- Connects a clamped control wire, 0.2 to 2.5 mm², to a circuit board below it, and holds up that end of the board.
- Datum: top of the clamp's nut, on the nut's axis.
- Screw 3.5 mm, with a square washer of 7.4 mm, tightened to 1.1 N·m.
- Above the nut is a plastic stall 7.8 mm wide. The way out to the board is a gap 2.8 mm wide in the stall's wall.
- The board's top is 10.2 mm below the datum. It is 1.6 mm thick, and its 2.2 mm hole is centred 8.4 mm from the nut's axis. The joint is soldered from below.
- The board, with this part already soldered in, is lowered into place from above.
- Current 20 mA at most, at 140 V AC.
- 60,000 a year.

With 20 mA at most, strength matters here and conductivity does not. Brass strip, 1.2 mm thick, is stamped and tinned so that it solders well.

The pad is 7.4 mm square, as large as the washer, and has 0.2 mm to each wall of the stall. The walls therefore stop it from turning with the screw. Its bore is 3.9 mm, for the 3.5 mm screw.

A neck 2.6 mm wide leaves through the gap in the wall with 0.1 mm each side, then bends down once, with an inside radius of 1.2 mm. It ends on the board's top. Because it is wider than the 2.2 mm hole, its shoulders set the height. Only a tail, 1.4 x 1.2 mm, goes through, and it stands 1 mm out below for the solder. The tail's diagonal is 1.84 mm, so it enters the hole freely. The pad rests on the nut, and the board hangs from the neck.

The part in FreeCAD (millimetres):

```python
"""Control terminal. Screw pad, and a neck that bends down to stand on the board, with a tail through it.

Heights count from the relay's heat sink face, so the top of the nut is at z = 22.4. The nut's axis is the z axis.
"""

import FreeCAD as App
import Part
from FreeCAD import Vector

CONTROL_X = 45.9
TERMINAL_Z = 23.6  # the face that a wire lies on
TERMINAL_T = 1.2
DECK_Z = TERMINAL_Z - TERMINAL_T
CONTROL_W, CONTROL_BORE, NECK_W = 7.4, 3.9, 2.6
TAIL_X, TAIL_W, TAIL_Z = 37.5, 1.4, 9.6
BOARD_Z = 10.6
BOARD_T = 1.6
CONTROL_PATH = [(-CONTROL_W / 2, DECK_Z + TERMINAL_T / 2), (CONTROL_X - TAIL_X, DECK_Z + TERMINAL_T / 2), (CONTROL_X - TAIL_X, BOARD_Z + BOARD_T)]


def bent_strip(path, t, w):
    """A strip, w wide along x, bent along path with an inside radius of one thickness."""
    (start, top), (end, bottom) = path[0], path[-1]
    inside = Vector(-w / 2, end - t / 2, top - t / 2)
    outside = Vector(-w / 2, end + t / 2, top + t / 2)
    outline = Part.makePolygon([
        Vector(-w / 2, start, top - t / 2),
        inside,
        Vector(-w / 2, end - t / 2, bottom),
        Vector(-w / 2, end + t / 2, bottom),
        outside,
        Vector(-w / 2, start, top + t / 2),
        Vector(-w / 2, start, top - t / 2),
    ])
    strip = Part.Face(outline).extrude(Vector(w, 0, 0))
    for corner, radius in ((inside, t), (outside, 2 * t)):
        middle = corner + Vector(w / 2, 0, 0)
        edges = [e for e in strip.Edges if (e.CenterOfMass - middle).Length < 1e-4]
        strip = strip.makeFillet(radius, edges)
    return strip


neck = bent_strip(CONTROL_PATH, TERMINAL_T, NECK_W)

tail_y, tail_top = CONTROL_PATH[-1]
tail = Part.makeBox(TAIL_W, TERMINAL_T, tail_top - TAIL_Z, Vector(-TAIL_W / 2, tail_y - TERMINAL_T / 2, TAIL_Z))

pad = Part.makeBox(CONTROL_W, CONTROL_W, TERMINAL_T, Vector(-CONTROL_W / 2, -CONTROL_W / 2, DECK_Z))
bore = Part.makeCylinder(CONTROL_BORE / 2, TERMINAL_T + 2, Vector(0, 0, DECK_Z - 1))

terminal = neck.multiFuse([tail, pad]).cut(bore).removeSplitter()

result = terminal
Part.show(result)
```
